Please design the lower lid of a micro servo. Datum: the middle of its underside, y toward the lead.

It meets the middle case at z = 7.8, where the outline is 12.8 × 26.8 mm; lips 0.6 mm deep reach down inside along the sides and the far end. Four 1.4 mm screws on a 10 × 24 mm grid enter from below, with heads 2.7 mm wide and 1.15 high that mustn't stand below the underside.

Inside lie:
- a circuit board, 10.6 × 24.6 mm and centred on the datum, underside at 1.75, with parts 0.8 mm high below it and its corners cut back 3.0 mm;
- the motor's 5 mm tail, down to 1.4 at y = -3.5;
- a position sensor 8.2 mm square at y = 7.9, underside at 12.8, with pins at x = 3.2 up to y = 9.5.

None of these may work loose in a hard landing. The lead's grommet needs an opening 5.2 wide and 2.8 high at the rim. Quantity: 30,000 a year.

A thin tray with many small features, at this quantity, is a moulding. I use PA6-GF30 with 0.8 mm floor and walls, which leaves 0.95 mm under the board for its 0.8 mm parts.

The corners are relieved 1.2 mm from below, so the 1.15 mm screw heads stay above the underside. Blocks above the reliefs keep the floor closed there, and columns guide the screws through 1.6 mm holes.

The supports stop 0.1 mm short of what they guard, so they never force the lid open, but catch a part that comes loose. Two ledges serve the board, and a ring the motor's tail. Two posts at x = ±3.2, y = 10.2 pass the board's cut corners and reach up to 12.7 under the sensor, clear of its pins. They are 11.9 mm long and only 1.3 mm thick, so webs tie them to the screw columns up to 7.7.

The grommet's notch opens at the rim, so the core forms it without a slide.

CAD program (CadQuery, mm):

```python
"""Bottom cover."""

import math
import cadquery as cq

WIDTH = 13.0
LENGTH = 27.0
LOW_SEAM, HIGH_SEAM = 7.8, 19.6
CORNER_R, DRAFT, SEAM_CHAMFER = 0.7, 0.5, 0.1
COVER_WALL = 0.8
FLOOR = 0.8
RELIEF, RELIEF_H, RELIEF_R = 2.8, 1.2, 1.3
SCREW_PITCH = (10.0, 24.0)
COLUMN_R = 1.55
SCREW_HOLE = 1.6
DECK_UNDER = 17.4
RIB_T = 1.0
ROOT_R = 0.3
CORNER_BLOCK, LEDGE, TAIL_POST, LEDGE_PLAY = 3.7, (3.0, 0.9), (4.8, 3.2), 0.1
POT_POST_D, POT_POST_AT = 1.3, (3.2, 10.2)
MODULE = 0.3
SECOND_PINION_TEETH, THIRD_WHEEL_TEETH = 8, 30
CENTRES = MODULE * (SECOND_PINION_TEETH + THIRD_WHEEL_TEETH) / 2
OUTPUT_Y = 7.9
PIN_Y = OUTPUT_Y - CENTRES
MOTOR_Y = PIN_Y - CENTRES
MOTOR_L = 15.0
MOTOR_TAIL = (5.0, 1.0)
MOTOR_Z = DECK_UNDER - MOTOR_L
POT_H = 3.2
POT_TOP = 16.0
BOARD_T = 0.6
PAD_T = 0.05
BOARD_Z = MOTOR_Z - PAD_T - BOARD_T
GROMMET_NECK = (5.2, 2.8)


def level(z):
    return cq.Workplane("XY", origin=(0, 0, z))


def lean(z):
    """How far the case's wall stands in at height z."""
    return abs(z - HIGH_SEAM) * math.tan(math.radians(DRAFT))


def case_outline(z):
    return (
        cq.Sketch()
        .rect(WIDTH - 2 * lean(z), LENGTH - 2 * lean(z))
        .vertices()
        .fillet(CORNER_R - lean(z))
    )


def room(width, length):
    """A chamber's outline, less the four screw columns."""
    return (
        cq.Sketch()
        .rect(width, length)
        .rarray(*SCREW_PITCH, 2, 2)
        .circle(COLUMN_R, mode="s")
        .clean()
    )


inner = [size - 2 * (COVER_WALL + lean(LOW_SEAM)) for size in (WIDTH, LENGTH)]
base = [size - 2 * lean(0) for size in (WIDTH, LENGTH)]


def corner_blocks(z, size, radius):
    """Rounded square blocks centred on the corners of the base."""
    return (
        level(z)
        .rarray(*base, 2, 2)
        .rect(size, size)
        .extrude(RELIEF_H)
        .edges("|Z")
        .fillet(radius)
    )


cover = level(LOW_SEAM).placeSketch(case_outline(LOW_SEAM)).extrude(-LOW_SEAM, taper=DRAFT)
cover = cover.faces(">Z").edges().chamfer(SEAM_CHAMFER)
cover = cover.faces("<Z").edges().chamfer(SEAM_CHAMFER)
cover = cover.cut(level(LOW_SEAM).placeSketch(room(*inner)).extrude(FLOOR - LOW_SEAM, taper=DRAFT))
cover = cover.edges(
    cq.selectors.BoxSelector((-WIDTH, -LENGTH, FLOOR - 0.01), (WIDTH, LENGTH, FLOOR + 0.01))
).fillet(ROOT_R)

# Blocks over the corner reliefs
cover = cover.union(
    corner_blocks(FLOOR, 2 * CORNER_BLOCK, RELIEF_R + COVER_WALL).intersect(
        level(0).rect(*inner).extrude(LOW_SEAM)
    )
)

# Two ledges and a ring stand just clear of the board and the motor's tail, and catch them in a knock
ledge_y = (inner[1] - LEDGE[1]) / 2
cover = cover.union(
    level(FLOOR)
    .pushPoints([(0, -ledge_y), (0, ledge_y)])
    .rect(*LEDGE)
    .extrude(BOARD_Z - LEDGE_PLAY - FLOOR)
)
cover = cover.union(
    level(FLOOR)
    .center(0, MOTOR_Y)
    .circle(TAIL_POST[0] / 2)
    .circle(TAIL_POST[1] / 2)
    .extrude(MOTOR_Z - MOTOR_TAIL[1] - LEDGE_PLAY - FLOOR)
)

# Two posts, webbed to the screw columns, keep the potentiometer in its seat
post_h = POT_TOP - POT_H - LEDGE_PLAY - FLOOR
for way in (-1, 1):
    post, column = (way * POT_POST_AT[0], POT_POST_AT[1]), (way * SCREW_PITCH[0] / 2, SCREW_PITCH[1] / 2)
    dx, dy = column[0] - post[0], column[1] - post[1]
    cover = cover.union(
        level(FLOOR).center(*post).circle(POT_POST_D / 2).extrude(post_h, taper=DRAFT)
    )
    cover = cover.union(
        level(FLOOR)
        .center(post[0] + dx / 2, post[1] + dy / 2)
        .slot2D(math.hypot(dx, dy) + RIB_T, RIB_T, math.degrees(math.atan2(dy, dx)))
        .extrude(LOW_SEAM - LEDGE_PLAY - FLOOR, taper=DRAFT)
    )

# Corner reliefs for the screw heads
cover = cover.cut(corner_blocks(0, 2 * RELIEF, RELIEF_R))
cover = cover.cut(
    level(0).rarray(*SCREW_PITCH, 2, 2).circle(SCREW_HOLE / 2).extrude(LOW_SEAM)
)

# Notch for the grommet
cover = cover.cut(
    level(LOW_SEAM)
    .center(0, LENGTH / 2)
    .rect(GROMMET_NECK[0], 4 * COVER_WALL)
    .extrude(-GROMMET_NECK[1])
)

result = cover
```
